- Job: one of the two outer legs of a three-legged transformer core, 50 Hz, in oil.
- It passes through a coil former with a round bore of 100.
- Datum: the lower edge of the core's window. The window is 320 high. A yoke crosses at each end, and the yokes will be cut in the same strip widths as this part.
- The flux has to turn the corner into the yokes with little loss.
- The winding gives 2.31 V a turn. Flux density should lie between 1.5 and 1.7 T.
- 300 a year.

At 1.6 T the leg needs 2.31 / (4.44 x 50 x 1.6) = 0.0065 m², or 65 cm² of steel. The largest square in a 100 bore has only 50 cm², so the stack is stepped.

Four strip widths, 95, 85, 70 and 50, build up to total thicknesses of 30, 52, 70 and 86. Together they cover 67.8 cm², about 65 net of the coating between sheets. Every corner lies within 49.9 of the axis, so the stack just enters the bore. More steps would add little steel and another strip width to cut.

Grain-oriented steel carries flux well only along the strip. The ends are therefore sheared at 45°, so that the flux changes strip on the mitre. Each strip measures 320 along the window and longer by twice its width outside.

The model, in FreeCAD:

```python
"""Outer limb."""

import FreeCAD as App
import Part
from FreeCAD import Vector

CORE_STEPS = ((95, 30), (85, 52), (70, 70), (50, 86))  # strip width, stack: 65 cm2 net, 1.6 T
WINDOW_H = 320


def packets(outline):
    """Stacks the core's steps outward from the middle; outline(width) gives the corners of a strip on YZ."""
    strips = []
    for width, stack in CORE_STEPS:
        points = [Vector(-stack / 2, y, z) for y, z in outline(width)]
        face = Part.Face(Part.makePolygon(points + points[:1]))
        strips.append(face.extrude(Vector(stack, 0, 0)))
    return strips[0].multiFuse(strips[1:]).removeSplitter()


def make_outer_limb():
    return packets(lambda w: [(-w / 2, 0), (w / 2, -w), (w / 2, WINDOW_H + w), (-w / 2, WINDOW_H)])


result = make_outer_limb()
Part.show(result)
```
